Fixed body of a hollow-shaft servo motor; z runs from the output face.

- Machine at z 64: four M6 on a 124 mm circle, at the diagonals; one 4 mm pin on that circle, 10° from a bolt, and a machine's pin opposite.
- Stator, entering from the output end: steel stack 100 +0.08/-0.02, z 10.5 to 34.3, with a round key 7.8 across at radius 48.5. Resin end: 98 outside, 68 inside, up to z 39.3 (38.2 within 77.4 across).
- Bearing 65 x 10, z 41 to 51, on a shoulder of 57.5 bore; clamped with 8 kN by eight M3 on a 73 circle.
- Encoder carrier, 94.8 across, at z 52: three M3 on 88.
- Covers: 105 across at z 62, four M2 on 100; another at z 2, six M2 on 104.
- Two M12 x 1.5 glands, one side, z 12 and 50.
- Thermistor: a 2 mm sleeve rising from the stator at radius 44, 37.5° from the key and past the glands; it and its plug go through to the encoder's side.
- Earth lug of the lower gland's cable: one M3, driven from the output end.
- 12 N m; 70 W of heat; seat at 84 °C.
- 1,500 a year.

The stator's heat and torque both leave through this piece, so it is aluminium and grips the stack by shrinkage. The seat is 99.9 0/-0.035, which gives 0.08 to 0.215 mm of interference. About 0.06 of that goes at 84 °C.

It is gravity die cast in A356 and treated to T6. The die parts at z 44.5, under the lugs, with 1° of draft both ways. The inside, the end faces and the holes are then machined.

A bulkhead up to z 52 holds the whole bearing. The stator's room is turned from the output end and the bearing's seat from the other. A 0.15 mm relief at the seat's foot lets the bearing lie flat on its shoulder, which is 5.5 thick.

The round wall is too thin for the glands, so a bulge runs the full height on their side. It gives the lower gland 6 mm of thread and a wiring channel behind it. The stator's keyway also lies under the bulge, where the wall is thick. Spot faces under the lugs seat the M6 bolts.

The model, in CadQuery:

```python
"""Housing."""

import cadquery as cq
from math import cos, hypot, radians, sin, sqrt, tan

HEIGHT = 64
HOUSING_Z = 2  # the housing's end lies this far behind the output face
FLANGE, FLANGE_CORNERS, LUG_T = 110, 142, 19.5
PARTING_Z = HEIGHT - LUG_T
DRAFT = 1
BODY_D = 110.5  # at the parting
BULGE_R, BULGE_W = 61.5, 55.6  # at the parting
LUG_FILLET, CORNER_R = 2, 1
MOUNT_PCD, MOUNT_HOLE_D = 124, 7  # four M6 bolts
BOLT_SEAT_D, BOLT_SEAT_Z = 13, PARTING_Z + 1  # spot faces under the lugs, for ISO 7089 washers
PIN_D, PIN_L, PIN_PROUD, PIN_ANGLE = 4, 10, 4, 215  # ISO 2338 pin; its slot lies opposite
PIN_HOLE_D, PIN_HOLE_DEPTH = PIN_D - 0.02, PIN_L - PIN_PROUD  # reamed undersize for the press fit
PIN_SLOT_L = 5
RECESS_D, RECESS_DEPTH = 106, 2
RECESS_Z = HEIGHT - RECESS_DEPTH
RELIEF_W, RELIEF_R, RELIEF_ANGLES = 32, 1, (0, 90, 180)
LEAD_IN = 0.5
EDGE = 0.3
COVER_PCD = 100
COVER_ANGLES = (45, 135, 225, 315)
FRONT_PCD = 104
FRONT_ANGLES = (15, 65, 115, 165, 225, 315)
SLOTS = 24
STATOR_D = 100
SHEETS, LAMINATION_T = 68, 0.35
STACK = SHEETS * LAMINATION_T
STACK_Z = 10.5
STACK_TOP = STACK_Z + STACK
SLOT_PITCH = 360 / SLOTS
STATOR_TURN = SLOT_PITCH / 2  # brings the gap between two coils' terminals in line with the power gland
KEY_D = 7.8
KEY_R = 48.5
KEY_ANGLE = 16 * SLOT_PITCH
THERMISTOR_R = 44
THERMISTOR_SLOT = 19
THERMISTOR_ANGLE = THERMISTOR_SLOT * SLOT_PITCH
RESIN_TOP_D = 98
RESIN_TOP, RESIN_STEP_D, RESIN_STEP_Z = STACK_TOP + 5, 77.4, STACK_TOP + 3.9
RESIN_GAP = 0.3  # to the housing
BEARING_OD = 65
BEARING_W = 10
OUTER_SHOULDER_D = 57.5
BEARING_Z = 41
BEARING_TOP = BEARING_Z + BEARING_W
SHRINK_FIT = 0.1  # 0.08 to 0.215 within the limits; the loosest stack stays tight up to 100 C
SEAT_D, ENTRY_D = STATOR_D - SHRINK_FIT, STATOR_D + 0.2
ENTRY_Z = STACK_Z - 1
SEAT_RELIEF_D, SEAT_RELIEF_W = 100.6, 1
KEYWAY_D, KEYWAY_TOP = KEY_D + 0.2, STACK_TOP + 0.5
END_ROOM_D, BULKHEAD_Z = RESIN_TOP_D + 2 * RESIN_GAP, RESIN_TOP + RESIN_GAP
STEP_D, STEP_Z = RESIN_STEP_D - 2 * RESIN_GAP, RESIN_STEP_Z + RESIN_GAP
FLOOR_Z = BEARING_TOP + 1  # the whole bearing lies in the solid bulkhead
BOSS_D, BOSS_Z, BOSS_FILLET = 67, 35.5, 0.5  # the bearing's shoulder
BEARING_RELIEF_D, BEARING_RELIEF_W, BEARING_RELIEF_ANGLE = BEARING_OD + 0.3, 0.5, 15  # sinks the seat's R0.4 corner clear of the bearing's R0.3
CHAMBER_D = 95
CHANNEL_W, CHANNEL_Y, CHANNEL_Z, CHANNEL_R = 19, -54.2, 18.5, 3.2
BAY_Z, EARTH_AT = 10, (20, CHANNEL_Y + CHANNEL_R)
SENSOR_HOLE_D = 6  # passes the thermistor's plug
WELL_L, WELL_W, WELL_Y, WELL_Z = 14, 6, -44.2, 47  # opens the floor to the encoder gland
CLAMP_PCD, CLAMP_ANGLES = 73, [22.5 + 45 * k for k in range(8)]
CARRIER_PCD, CARRIER_ANGLES = 88, (90, 200, 340)
GLAND_THREAD, GLAND_PITCH, GLAND_THREAD_L = 12, 1.5, 6  # M12 x 1.5, EN 62444
GLAND_Y, SPOT_D = -60.2, 17.6
SIGNAL_Z, POWER_Z = 50, 12
SIGNAL_HOLE_DEPTH = 14
METRIC = {2: (0.4, 1.6, 2.4), 3: (0.5, 2.5, 3.4), 4: (0.7, 3.3, 4.5)}
TAP_DEPTH = {"cover": 5, "earth": 6, "ring": 4, "clamp": 9, "carrier": 6.5}
REAM_STOCK, REAM_RUN_OUT = 0.2, 1.5
RUN_OUT = 3  # pitches of drilled hole under a thread


def polar(r, angle):
    return r * cos(radians(angle)), r * sin(radians(angle))


def on_circle(d, angles):
    return [polar(d / 2, a) for a in angles]


def level(z):
    """The workplane at height z."""
    return cq.Workplane("XY", origin=(0, 0, z))


def revolved(points):
    """A half section (r, z) revolved about z."""
    return cq.Workplane("XZ").polyline(points).close().revolve(360, (0, 0, 0), (0, 1, 0))


def drilled(d, depth, thread=None, thread_depth=0):
    """A blind hole from z = 0 downward with its drill point; a thread is plain, at its major diameter."""
    mouth = [(thread / 2, 0), (thread / 2, -thread_depth), (d / 2, -thread_depth)] if thread else [(d / 2, 0)]
    return revolved([(0, 0), *mouth, (d / 2, -depth), (0, -depth - d / 2 / tan(radians(70)))])


def tapped(thread, depth):
    pitch, drill, _ = METRIC[thread]
    return drilled(drill, depth + RUN_OUT * pitch, thread, depth)


def dowel_seat(d, depth):
    return drilled(PIN_D - REAM_STOCK, depth + REAM_RUN_OUT, d, depth)


def placed(hole, points, z, down=False):
    """The hole at each point of the face at height z that looks up, or down."""
    if down:
        hole = hole.rotate((0, 0, 0), (1, 0, 0), 180)
    return cq.Workplane("XY").newObject([hole.translate((x, y, z)).val() for x, y in points])


MOUNT_HOLES = on_circle(MOUNT_PCD, COVER_ANGLES)
PIN_AT, PIN_SLOT_AT = polar(MOUNT_PCD / 2, PIN_ANGLE), polar(MOUNT_PCD / 2, PIN_ANGLE - 180)
COVER_SCREWS = on_circle(COVER_PCD, COVER_ANGLES)
FRONT_SCREWS = on_circle(FRONT_PCD, FRONT_ANGLES)
CLAMP_SCREWS = on_circle(CLAMP_PCD, CLAMP_ANGLES)
CARRIER_SCREWS = on_circle(CARRIER_PCD, CARRIER_ANGLES)
SENSOR_HOLE_AT = polar(THERMISTOR_R, THERMISTOR_ANGLE)
KEYWAY_AT = polar(KEY_R, STATOR_TURN + KEY_ANGLE)


def housing_skin(stock=0):
    """The housing's outside as cast, drafted both ways from the lugs' underside, with stock on its two ends."""
    slope = tan(radians(DRAFT))
    up, down = LUG_T + stock, PARTING_Z - HOUSING_Z + stock
    side, r, top = FLANGE + 2 * LUG_T * slope, BODY_D / 2, PARTING_Z + up

    half = [(BULGE_W / 2 - down * slope, PARTING_Z - down), (BULGE_W / 2, PARTING_Z), (BULGE_W / 2 - up * slope, top)]
    bulge = revolved([
        (0, PARTING_Z - down), (BULGE_R - down * slope, PARTING_Z - down), (BULGE_R, PARTING_Z),
        (BULGE_R - up * slope, top), (0, top),
    ]).intersect(
        cq.Workplane("XZ").polyline(half + [(-x, z) for x, z in reversed(half)]).close().extrude(FLANGE)
    )

    skin = (
        revolved([(0, PARTING_Z - down), (r - down * slope, PARTING_Z - down), (r, PARTING_Z), (0, PARTING_Z)])
        .union(level(PARTING_Z).rect(2 * side, 2 * side).extrude(1))
        .union(bulge)
    )
    skin = skin.edges().filter(
        lambda e: PARTING_Z - down + 1 < e.Center().z < PARTING_Z - 1
        and hypot(e.Center().x, e.Center().y) < r + 1
        and e.Center().y < -r / 2
    ).fillet(LUG_FILLET)

    tangent = LUG_FILLET / tan(radians(45 + DRAFT / 2))  # from the corner to the ends of the cove's arc
    cove = (
        cq.Workplane("XZ")
        .moveTo(r - 2 * LUG_FILLET, PARTING_Z - 2 * LUG_FILLET)
        .lineTo(r - 2 * LUG_FILLET * slope, PARTING_Z - 2 * LUG_FILLET)
        .lineTo(r - tangent * sin(radians(DRAFT)), PARTING_Z - tangent * cos(radians(DRAFT)))
        .tangentArcPoint((r + tangent, PARTING_Z), relative=False)
        .lineTo(r + 2 * LUG_FILLET, PARTING_Z)
        .lineTo(r - 2 * LUG_FILLET, PARTING_Z + 1)
        .close()
        .revolve(360, (0, 0, 0), (0, 1, 0))
    )
    foot = side - 2 * down * tan(radians(DRAFT / 2))
    below = level(PARTING_Z - down).rect(foot, foot).workplane(offset=down).rect(side, side).loft(ruled=True)

    a = side / 2
    b = (FLANGE_CORNERS + side - FLANGE) / sqrt(2) - a
    outline = (
        cq.Sketch()
        .polygon([(a, -b), (a, b), (b, a), (-b, a), (-a, b), (-a, -b), (-b, -a), (b, -a), (a, -b)])
        .vertices()
        .fillet(CORNER_R + up * slope)
    )
    lugs = level(PARTING_Z).placeSketch(outline).extrude(up, taper=DRAFT)
    return skin.union(cove).intersect(below).union(lugs).union(bulge)


MOTOR_ROOM = [
    (ENTRY_D / 2 + EDGE, HOUSING_Z), (ENTRY_D / 2, HOUSING_Z + EDGE), (ENTRY_D / 2, ENTRY_Z - LEAD_IN), (SEAT_D / 2, ENTRY_Z),
    (SEAT_D / 2, STACK_TOP - SEAT_RELIEF_W), (SEAT_RELIEF_D / 2, STACK_TOP - SEAT_RELIEF_W), (SEAT_RELIEF_D / 2, STACK_TOP),
    (END_ROOM_D / 2, STACK_TOP), (END_ROOM_D / 2, BULKHEAD_Z),
    (STEP_D / 2, BULKHEAD_Z), (STEP_D / 2, STEP_Z), (BOSS_D / 2, STEP_Z), (BOSS_D / 2, BOSS_Z), (OUTER_SHOULDER_D / 2, BOSS_Z),
]
ENCODER_ROOM = [
    (OUTER_SHOULDER_D / 2, BEARING_Z), (BEARING_OD / 2, BEARING_Z), (BEARING_OD / 2, FLOOR_Z - EDGE), (BEARING_OD / 2 + EDGE, FLOOR_Z),
    (CHAMBER_D / 2, FLOOR_Z), (CHAMBER_D / 2, RECESS_Z - EDGE), (CHAMBER_D / 2 + EDGE, RECESS_Z), (RECESS_D / 2, RECESS_Z),
    (RECESS_D / 2, HEIGHT - EDGE), (RECESS_D / 2 + EDGE, HEIGHT),
]
BEARING_RELIEF = [
    (BEARING_OD / 2, BEARING_Z + BEARING_RELIEF_W + (BEARING_RELIEF_D - BEARING_OD) / 2 / tan(radians(BEARING_RELIEF_ANGLE))),
    (BEARING_RELIEF_D / 2, BEARING_Z + BEARING_RELIEF_W), (BEARING_RELIEF_D / 2, BEARING_Z), (BEARING_OD / 2 - LEAD_IN, BEARING_Z),
]
ROUNDED = [(END_ROOM_D / 2, BULKHEAD_Z), (STEP_D / 2, BULKHEAD_Z), (BOSS_D / 2, STEP_Z)]

cover_thread, earth_thread = tapped(2, TAP_DEPTH["cover"]), tapped(3, TAP_DEPTH["earth"])
clamp_thread, carrier_thread = tapped(3, TAP_DEPTH["clamp"]), tapped(3, TAP_DEPTH["carrier"])
pin_hole = dowel_seat(PIN_HOLE_D, PIN_HOLE_DEPTH)
signal_hole = drilled(GLAND_THREAD - GLAND_PITCH, SIGNAL_HOLE_DEPTH, GLAND_THREAD, GLAND_THREAD_L + GLAND_PITCH)

rooms = (
    revolved([(0, HOUSING_Z), *MOTOR_ROOM, *ENCODER_ROOM, (0, HEIGHT)])
    .edges("%CIRCLE")
    .filter(lambda e: any(hypot(e.radius() - r, e.Center().z - z) < 0.01 for r, z in ROUNDED))
    .fillet(BOSS_FILLET)
)
housing = housing_skin().cut(rooms).cut(revolved(BEARING_RELIEF))

# Reliefs where the rim round the cover would be thin
relief = (
    cq.Workplane("YZ", origin=(CHAMBER_D / 2 - 1, 0, HEIGHT))
    .rect(RELIEF_W, 2 * RECESS_DEPTH)
    .extrude(BULGE_R - CHAMBER_D / 2)
    .edges("|X")
    .fillet(RELIEF_R)
)
for angle in RELIEF_ANGLES:
    housing = housing.cut(relief.rotate((0, 0, 0), (0, 0, 1), angle))

# Mounting face: bolt holes, pin hole and locating slot
housing = (
    housing.copyWorkplane(level(HEIGHT))
    .pushPoints(MOUNT_HOLES)
    .cskHole(MOUNT_HOLE_D, MOUNT_HOLE_D + 2 * EDGE, 90, depth=LUG_T + 1)
)
housing = housing.cut(level(BOLT_SEAT_Z).pushPoints(MOUNT_HOLES).circle(BOLT_SEAT_D / 2).extrude(-2 * LUG_FILLET))
housing = (
    housing.cut(placed(pin_hole, [PIN_AT], HEIGHT))
    .copyWorkplane(level(HEIGHT))
    .pushPoints([PIN_AT])
    .cskHole(PIN_HOLE_D, PIN_D + 2 * LEAD_IN, 90, depth=1)
)
slot_x, slot_y = PIN_SLOT_AT
housing = (
    housing.cut(level(HEIGHT).pushPoints([PIN_SLOT_AT]).slot2D(PIN_SLOT_L, PIN_D, PIN_ANGLE).extrude(-PIN_HOLE_DEPTH))
    .edges(cq.selectors.BoxSelector((slot_x - 3, slot_y - 3, HEIGHT - 0.1), (slot_x + 3, slot_y + 3, HEIGHT + 0.1)))
    .chamfer(LEAD_IN)
)

# Wiring channel and earth bay in the bulge, open to the output side
channel = (
    cq.Workplane("XY", origin=(0, CHANNEL_Y, HOUSING_Z))
    .box(CHANNEL_W, 4 * CHANNEL_R, CHANNEL_Z - HOUSING_Z, centered=(True, False, False))
    .edges("|Z")
    .fillet(CHANNEL_R)
)
bay = (
    cq.Workplane("XY", origin=(0, CHANNEL_Y, HOUSING_Z))
    .box(EARTH_AT[0] + CHANNEL_R, 5 * CHANNEL_R, BAY_Z - HOUSING_Z, centered=False)
    .edges("|Z")
    .fillet(CHANNEL_R)
)
housing = housing.cut(channel).cut(bay)

# Keyway for the stator
housing = housing.cut(level(HOUSING_Z).pushPoints([KEYWAY_AT]).circle(KEYWAY_D / 2).extrude(KEYWAY_TOP - HOUSING_Z))

# Gland threads, each with a spot face
for z in (SIGNAL_Z, POWER_Z):
    housing = housing.cut(
        cq.Workplane("XZ", origin=(0, GLAND_Y, z)).circle(SPOT_D / 2).extrude(BULGE_R + GLAND_Y + 1)
    )
housing = housing.cut(signal_hole.rotate((0, 0, 0), (1, 0, 0), 90).translate((0, GLAND_Y, SIGNAL_Z)))
housing = housing.cut(
    cq.Workplane("XZ", origin=(0, GLAND_Y, POWER_Z)).circle(GLAND_THREAD / 2).extrude(-(GLAND_THREAD_L + 1))
)

# In the bulkhead: ways for the thermistor and the signal cores, and threads for clamp ring and carrier
housing = (
    housing
    .cut(level(FLOOR_Z).pushPoints([SENSOR_HOLE_AT]).circle(SENSOR_HOLE_D / 2).extrude(STEP_Z - FLOOR_Z))
    .cut(level(FLOOR_Z).pushPoints([(0, WELL_Y)]).slot2D(WELL_L, WELL_W).extrude(WELL_Z - FLOOR_Z))
    .cut(placed(clamp_thread, CLAMP_SCREWS, FLOOR_Z))
    .cut(placed(carrier_thread, CARRIER_SCREWS, FLOOR_Z))
    .cut(placed(cover_thread, COVER_SCREWS, RECESS_Z))
    .cut(placed(cover_thread, FRONT_SCREWS, HOUSING_Z, down=True))
    .cut(placed(earth_thread, [EARTH_AT], BAY_Z, down=True))
)

result = housing
```
